The motor that rolls a robot's forearm needs a first-stage pinion.

- The motor's shaft is hollow: a 16 mm bore, 25 mm deep, with a 4 mm cross hole 18 mm from its floor.
- From the same floor, the mating wheel's teeth lie between 34 and 48 mm.
- That wheel has 140 teeth of module 1, with the profile shifted inward by 0.3 module. The ratio is 10:1 and the centre distance 77 mm.
- Motor and pinion are fitted together through a 28 mm hole.
- Torque is 4.6 Nm, with peaks of 9.2 Nm in both directions, at up to 4,400 rpm.
- It runs in gear oil. The mesh is set at assembly, so the teeth need little play of their own.
- Production is 1,500 a year.

A ratio of 10:1 to 140 teeth leaves 14 teeth, with a root of only 12.1 mm. No useful bore fits inside that, so pinion and shank are one piece that plugs into the motor's hollow shaft. Fourteen teeth would be undercut, so the profile is shifted outward by 0.3 module.

The teeth run from 33 to 49 mm, 1 mm past the wheel on each side. Behind them a groove 10 mm long, with a 12 mm core, lets the hob run out. This neck is the weak section. It begins 2 mm inside the bore's mouth. At peak torque the tooth force of 1,400 N acts 18 mm from there and bends it to about 150 MPa.

The shank is ground to 16.011 mm. Chilled, it slides in, then grips as it warms, and a 4 mm cross pin secures it. 16MnCr5 gives hard teeth over a tough core. It is turned, hobbed, case-hardened and ground.

The model, in FreeCAD:

```python
"""Axis 4 pinion."""

import math
import FreeCAD as App
import Part
from FreeCAD import Vector

X, Z = Vector(1, 0, 0), Vector(0, 0, 1)
LEAD_IN = 0.5
LIGHT_PRESS = 0.011
MOTOR_SHAFT, MOTOR_REACH, MOTOR_SEAT = 16, 15, 25
SET_PLAY = 0.015
MODULE, TEETH, SHIFT = 1, 14, 0.3
RIM_X = 140
LID = 20
WHEEL_X = 144
WHEEL_WIDE = 14
LID_X = RIM_X - LID
TIP = round(MODULE * (TEETH + 2 + 2 * SHIFT), 2)


def polar(r, angle):
    return Vector(r * math.cos(angle), r * math.sin(angle), 0)


def half_tooth(r):
    """Half the angle that an involute tooth of 20 degrees takes at radius r."""
    pressure = math.radians(20)
    base = MODULE * TEETH / 2 * math.cos(pressure)
    here = math.acos(min(base / r, 1))
    return (math.pi / 2 + 2 * SHIFT * math.tan(pressure) - SET_PLAY / MODULE) / TEETH + math.tan(pressure) - pressure - math.tan(here) + here


def toothed_face():
    """The face inside a spur gear's teeth; one tooth stands on +x."""
    top, root = TIP / 2 + 0.1, MODULE * (TEETH / 2 - 1.25 + SHIFT)
    foot = MODULE * TEETH / 2 * math.cos(math.radians(20))
    middle = (foot + top) / 2

    def spot(k, side, r):
        return polar(r, 2 * math.pi * k / TEETH + side * half_tooth(r))

    edges = []
    for k in range(TEETH):
        edges += [
            Part.LineSegment(spot(k, -1, root), spot(k, -1, foot)).toShape(),
            Part.Arc(spot(k, -1, foot), spot(k, -1, middle), spot(k, -1, top)).toShape(),
            Part.LineSegment(spot(k, -1, top), spot(k, 1, top)).toShape(),
            Part.Arc(spot(k, 1, top), spot(k, 1, middle), spot(k, 1, foot)).toShape(),
            Part.LineSegment(spot(k, 1, foot), spot(k, 1, root)).toShape(),
            Part.LineSegment(spot(k, 1, root), spot((k + 1) % TEETH, -1, root)).toShape(),
        ]
    return Part.Face(Part.Wire(edges))


PINION_FOOT, CROSS_PIN, CROSS_PIN_AT, HOB_RELIEF = LID_X + MOTOR_REACH - MOTOR_SEAT, 4, 18, 10
RELIEF_D = 12


def shank_pinion():
    """It is chilled, so that it slides into the motor's shaft and then grips, and is pinned. Under 20 mm across its tips, as here, it has a relief for the hob."""
    start, d, wide = WHEEL_X - PINION_FOOT - 1, MOTOR_SHAFT + LIGHT_PRESS, WHEEL_WIDE + 2
    relief = start - HOB_RELIEF

    # toothed end, with a lead-in at its tips
    r = TIP / 2
    blank = Part.makeCylinder(r, wide - LEAD_IN, Vector(0, 0, start)).fuse(
        Part.makeCone(r, r - LEAD_IN, LEAD_IN, Vector(0, 0, start + wide - LEAD_IN)))
    teeth = toothed_face().extrude(Z * (wide + 2))
    teeth.translate(Vector(0, 0, start - 1))
    toothed = blank.common(teeth)

    # shank and hob relief
    lead_in = Part.makeCone(d / 2 - LEAD_IN, d / 2, LEAD_IN)
    shank = Part.makeCylinder(d / 2, relief - LEAD_IN, Vector(0, 0, LEAD_IN))
    neck = Part.makeCylinder(RELIEF_D / 2, HOB_RELIEF, Vector(0, 0, relief))
    body = lead_in.multiFuse([shank, neck, toothed]).removeSplitter()

    # cross pin
    pin = Part.makeCylinder(CROSS_PIN / 2, d + 2, Vector(-d / 2 - 1, 0, CROSS_PIN_AT), X)
    return body.cut(pin)


result = shank_pinion()
Part.show(result)
```
